This part is the housing of a compact air cylinder, 20,000 a year. Distances are from the nearer end face.

- Piston: 32 mm bore, 100 mm stroke. When it first touches its end stops, its seal is 9.55 mm from the front face, or its guide band 9.35 mm from the rear.
- Each end takes a round cover with a 3.3 mm flange for a 34 mm seat. Its inner face works at 7.5 mm, 109.5 mm from the other cover's, and must push in to 7.8 mm for fitting.
- The cover's O-ring groove comes to 7.0 mm at the deepest.
- Covers rest outward on DIN 472 rings, 34 × 1.5.
- Mounting: 34 mm square, M6 from either end, or M4 cap screws right through, heads and 8 mm washers sunk.
- Two G1/8 ports on top; clip-in switches on the other sides.
- Room: 125 × 50 × 55 mm.
- Loads: 15 bar proof; 3.2 kN blows on either cover.

One constant section with holes, slots and a port side calls for an extrusion. 6063-T6 takes the fine slots and anodises well. The section is 44 mm square, which leaves 0.9 mm outside the 8.2 mm counterbores. A 6 mm rib along the top gives the G1/8 threads their depth without widening the rest.

Both ends are turned alike: a 34 mm seat to a step at 7.8 mm, and a 35.7 × 1.6 mm ring groove behind a 2.7 mm lip. The groove's shoulder carries the 3.2 kN at about 37 MPa. Tapered lead-ins protect the O-rings and the piston seal.

The ports sit 9 mm from the ends. Their floors are rounded to keep 0.85 mm of wall to the ring groove. A 2 mm throat, 8 mm from each end, opens between the O-ring groove and the piston's seal or band. The mounting holes are 5 mm right through, which passes M4 and is the core for M6.

The model, in CadQuery:

```python
"""Body. z = 0 is the front face."""

import math
import cadquery as cq

BORE = 32
STROKE = 100
BODY_L = STROKE + 24.5
LEAD_ANGLE = 30  # of the lead-ins that squeeze a seal
LEAD_SLOPE = math.tan(math.radians(LEAD_ANGLE))
SQUARE = 44
CORNER = 2  # chamfer of the four long edges
RIB_TOP, RIB_H, RIB_FLANK = 16, 6, 30  # port rib: flat, height, lean of its flanks
SPINE_W = 3  # between the two switch slots of a face
SLOT_W, SLOT_DEPTH = 6.5, 2.7
SLOT_LIP, SLOT_UNDERCUT = 1.2, 1.5  # the lip that keeps a switch in its slot
DIE_R = 0.4
HOLE_PITCH = 34
MOUNT_THREAD, MOUNT_PITCH = 6, 1
MOUNT_CORE = MOUNT_THREAD - MOUNT_PITCH
MOUNT_THREAD_END = 14  # from the end face
COUNTERBORE_D, COUNTERBORE_DEPTH = 8.2, 5.5
PORT_FROM_END = 9
PORT_THREAD = 9.73
PORT_CORE = 8.8
PORT_MOUTH_D = 10
PORT_THREAD_L = 8.3  # to the tip of a tap with one pitch of lead: 7.4 of full thread (ISO 16030, ISO 7-1)
PORT_DEPTH, PORT_FLOOR_R = 9.7, 0.76  # the radius keeps a wall to the snap ring's groove
THROAT_D = 2
THROAT_OFFSET = 1  # toward the end, so that the piston's seal and band stop short of it
SEAT_D = 34
RING_GROOVE_D, RING_GROOVE_W = 35.7, 1.6
RING_LIP = 2.7  # of body outside the groove, never under the standard's 2.6
FLANGE_T = 3.3
FLANGE_PLAY = 0.2  # on its step the flange lies this far below the groove, so that the ring clears the cover and springs in
SEAT_DEPTH = RING_LIP + RING_GROOVE_W + FLANGE_PLAY + FLANGE_T
SEAT_LEAD, BORE_LEAD = 0.5, 1  # lengths of the lead-ins for the O-rings and the piston's seal
PORTS_AT = -PORT_FROM_END, PORT_FROM_END - BODY_L
THROATS_AT = PORTS_AT[0] + THROAT_OFFSET, PORTS_AT[1] - THROAT_OFFSET
RIB_Y = SQUARE / 2 + RIB_H


def body_outline():
    """The outside of the extrusion: a square with a port rib, and two switch slots in each other face."""
    half = SQUARE / 2
    rib_foot = RIB_TOP + 2 * RIB_H * math.tan(math.radians(RIB_FLANK))
    floor, lip = half - SLOT_DEPTH, half - SLOT_LIP
    near, far = SPINE_W / 2, SPINE_W / 2 + SLOT_W
    slots = (
        cq.Workplane("XY")
        .polyline([
            (floor, near), (half, near), (half, far),
            (lip, far), (lip, far + SLOT_UNDERCUT), (floor, far + SLOT_UNDERCUT),
        ])
        .close()
        .extrude(-BODY_L)
        .mirror("XZ", union=True)
    )
    rib = (
        cq.Workplane("XY")
        .polyline([(-rib_foot / 2, half), (rib_foot / 2, half), (RIB_TOP / 2, RIB_Y), (-RIB_TOP / 2, RIB_Y)])
        .close()
        .extrude(-BODY_L)
    )
    outline = cq.Workplane("XY").rect(SQUARE, SQUARE).extrude(-BODY_L).edges("|Z").chamfer(CORNER).union(rib)
    for angle in (180, 270, 0):  # the underside is like the sides
        outline = outline.cut(slots.rotate((0, 0, 0), (0, 0, 1), angle))
    return outline.edges("|Z").fillet(DIE_R)


body = (
    body_outline()
    .faces(">Z").workplane(origin=(0, 0, 0))
    .hole(BORE)
    .rarray(HOLE_PITCH, HOLE_PITCH, 2, 2)
    .hole(MOUNT_CORE)
)

# seat of a cover, with the snap ring's groove and the lead-ins
seat_r, groove_r, bore_r = SEAT_D / 2, RING_GROOVE_D / 2, BORE / 2
groove_end = -RING_LIP - RING_GROOVE_W
seat = (
    cq.Workplane("XZ")
    .polyline([
        (0, 0),
        (seat_r + SEAT_LEAD * LEAD_SLOPE, 0),
        (seat_r, -SEAT_LEAD),
        (seat_r, -RING_LIP),
        (groove_r, -RING_LIP),
        (groove_r, groove_end),
        (seat_r + SEAT_LEAD * LEAD_SLOPE, groove_end),
        (seat_r, groove_end - SEAT_LEAD),
        (seat_r, -SEAT_DEPTH),
        (bore_r + BORE_LEAD * LEAD_SLOPE, -SEAT_DEPTH),
        (bore_r, -SEAT_DEPTH - BORE_LEAD),
        (0, -SEAT_DEPTH - BORE_LEAD),
    ])
    .close()
    .revolve(360, (0, 0, 0), (0, 1, 0))
)
body = body.cut(seat).cut(seat.mirror("XY", (0, 0, -BODY_L / 2)))

for end, z in ((">Z", 0), ("<Z", -BODY_L)):
    body = (
        body.faces(end).workplane(origin=(0, 0, z))
        .rarray(HOLE_PITCH, HOLE_PITCH, 2, 2)
        .cboreHole(MOUNT_THREAD, COUNTERBORE_D, COUNTERBORE_DEPTH, MOUNT_THREAD_END)
    )

rib_plane = cq.Workplane("ZX", origin=(0, RIB_Y, 0))
ports = [(z, 0) for z in PORTS_AT]
throats = [(z, 0) for z in THROATS_AT]
floor_y = RIB_Y - PORT_DEPTH
body = (
    body.copyWorkplane(rib_plane)
    .pushPoints(ports)
    .hole(PORT_CORE, PORT_DEPTH)
    .pushPoints(ports)
    .cskHole(PORT_THREAD, PORT_MOUTH_D, 90, PORT_THREAD_L)
)
body = (
    body.edges(cq.selectors.BoxSelector((-1, floor_y - 0.1, -BODY_L), (1, floor_y + 0.1, 0)))
    .fillet(PORT_FLOOR_R)
    .copyWorkplane(rib_plane)
    .pushPoints(throats)
    .hole(THROAT_D, RIB_Y)
)

result = body
```
